- Goes under the screw heads that fix a strain wave gear's thin steel cup to its output hub, in the joint of a walking exoskeleton.
- Datum: the inner face of the cup's boss. The boss is 32 mm across with a 16 mm bore; the cup's thin diaphragm begins at its edge.
- Nine M4 cap screws on a 24 mm circle, heads 7 mm across and 4 mm high.
- The wave generator turns 5.5 mm above the datum.
- A hub nose 15 mm across spins in the middle, from 0.5 mm above the datum upward.
- Load: 64 N m passes through the screwed joint, 590 N a screw at their circle.
- Runs in grease, sealed in. 120 a year.

Height decides the thickness. Between boss and wave generator there are 5.5 mm, and the screw heads take 4. A 1 mm disc leaves 0.5 mm of running clearance.

The disc joins the nine heads into one face and spreads their clamping over the boss. It is 32 mm across, the same as the boss, so it supports the heads fully without reaching over the diaphragm. The 16.5 mm bore leaves 0.75 mm all round the spinning nose. Nine 4.5 mm holes give the screws normal clearance and leave 3.7 mm of metal between neighbours.

Stainless sheet needs no coating that could flake into the gear. The disc is flat, so it is laser-cut, then tumbled, because a burr that came loose would end up in the gear.

The part in FreeCAD (millimetres):

```python
"""Flexspline clamp disc."""

import math
import FreeCAD as App
import Part
from FreeCAD import Vector


def sin(angle):
    return math.sin(math.radians(angle))


def cos(angle):
    return math.cos(math.radians(angle))


def polar(radius, angle):
    return radius * cos(angle), radius * sin(angle)


def bolt_circle(radius, count, first=0):
    return [polar(radius, first + 360 * k / count) for k in range(count)]


CLEARANCE = {3: 3.4, 4: 4.5, 5: 5.5, 6: 6.6}
FLEX_BORE = 16
FLEX_BOSS_D = 32
DISC_T = 1
FLEX_SCREWS = bolt_circle(12, 9, 30)  # CSD-20


def ring(inner, outer, low, high):
    base = Vector(0, 0, low)
    disc = Part.makeCylinder(outer / 2, high - low, base)
    return disc.cut(Part.makeCylinder(inner / 2, high - low, base))


holes = [Part.makeCylinder(CLEARANCE[4] / 2, DISC_T, Vector(x, y, 0)) for x, y in FLEX_SCREWS]

result = ring(FLEX_BORE + 0.5, FLEX_BOSS_D, 0, DISC_T).cut(holes)
Part.show(result)
```
